- Joins an underwater sensor to the foot of its pole on a survey boat.
- Centre of the plate is the datum. Below it sits a sensor with four M4 threads, 10 deep, on a 44 mm square.
- Above it a pole is welded on centrally: 30 mm square for one sensor, 25 mm round for the other. One design serves both.
- The M4 screws go in from above, with 9 mm plastic washers under their heads.
- One sensor's cable rises through the centre, with a 15 mm plug on its end.
- Sensor weight up to 0.52 kg, drag about 11 N.
- Always wet in use, often salt; 60 a year.

The loads are a few newtons, so the screws and the weld set the sizes. The washers stand off the square pole's corners, not its faces. A screw's centre is 22 - 15 = 7 out from the corner both ways, so 9.9 from it even if the corner is sharp, and the washer takes 4.5 of that. That leaves 5.4 for the weld bead; with a 3 mm bead the pole could still grow to 33 square.

Outside, I let the plate end at 60 x 60 with corners of radius 8. Each corner is then centred on its screw, with an even 3.5 mm rim round the washer and no sharp point to catch weed.

The screw holes are 4.5, and the middle hole is 18 for the 15 mm plug. At 5 mm thick the plate welds without much warping. It is 5052, for sea water and welding, cut by laser in one pass with no second operation.

The model, in CadQuery:

```python
"""Head flange."""

import cadquery as cq

PLATE_T = 5
PLUG_WAY = 18
HEAD_FLANGE = 60
HEAD_PITCH = 44
CLEAR = {3: 3.4, 4: 4.5, 5: 5.5, 6: 6.6, 8: 9}

result = (
    cq.Workplane("XY")
    .box(HEAD_FLANGE, HEAD_FLANGE, PLATE_T, centered=(True, True, False))
    .edges("|Z")
    .fillet(8)
    .faces(">Z")
    .workplane(origin=(0, 0, PLATE_T))
    .hole(PLUG_WAY)
    .faces(">Z")
    .workplane(origin=(0, 0, PLATE_T))
    .rarray(HEAD_PITCH, HEAD_PITCH, 2, 2)
    .hole(CLEAR[4])
)
```
